Rain and hose water must stay out of an electrics box when its door is shut. The door is a shallow tray that closes over the box's open front.

From the middle of the opening:
- Box: a plain edge of 1.2 mm sheet all round, outside 380 mm wide and 248 mm high.
- Door: flat inside, 396 x 256.6 mm between its rims, with small bend radii along them.
- With the door shut, 4.3 mm remain between the door's inner face and the box's edge.
- The door hangs on side hinges and may sit a millimetre or two off.
- One screw holds it shut, so the seal must be soft.
- The seal stays on the door when it opens.

IP65, heat and frost. 100 a year.

A sheet edge presses into soft sponge and seals along a line, so I cut one closed frame from closed-cell foam and glue it into the door. Cut in one piece, it has no joints at the corners.

At 6 mm thick it is squeezed to 4.3 mm, by a little over a quarter. That leaves some squeeze if the door bows between hinge and screw, and one screw can still hold it shut.

The frame is 390 x 252 mm outside and 14 mm wide. It stays about 2 to 3 mm clear of the door's rims, so it lies flat beside their bends. The box's edge meets it 5 mm in from the outside at the sides and 2 mm in at top and bottom. The height is the tighter direction; there the hinges must hold the door true. The laser cuts it without a tool.

The model, in build123d:

```python
"""Door seal."""

from build123d import *

SEAL_T = 6
SHELF_X = 217
BOX_POST_TUBE = (25, 25, 1.5)
BOX_Z = (512, 760)
RIVET_NUT, NUT_HEAD = {6: (9, 13, 18, 4.5), 8: (11, 16, 21, 5)}, 2  # closed-end rivet nuts as set: body, head, length, start of the thread; head and its sealing washer
BOX_X = SHELF_X - BOX_POST_TUBE[0]
WALL_X = BOX_X - NUT_HEAD
BOX_H = BOX_Z[1] - BOX_Z[0]
outside = (2 * WALL_X + 10, BOX_H + 4)
width = 14
t = SEAL_T
middle = (0, 0)
nuts = ()
size = None

with BuildPart() as ring:
    with BuildSketch():
        with Locations(middle):
            RectangleRounded(*outside, 6)
            RectangleRounded(outside[0] - 2 * width, outside[1] - 2 * width, 6, mode=Mode.SUBTRACT)
        if nuts:
            with Locations(*nuts):
                Circle(RIVET_NUT[size][1] / 2 + 0.5, mode=Mode.SUBTRACT)
    extrude(amount=t)

result = ring.part
```
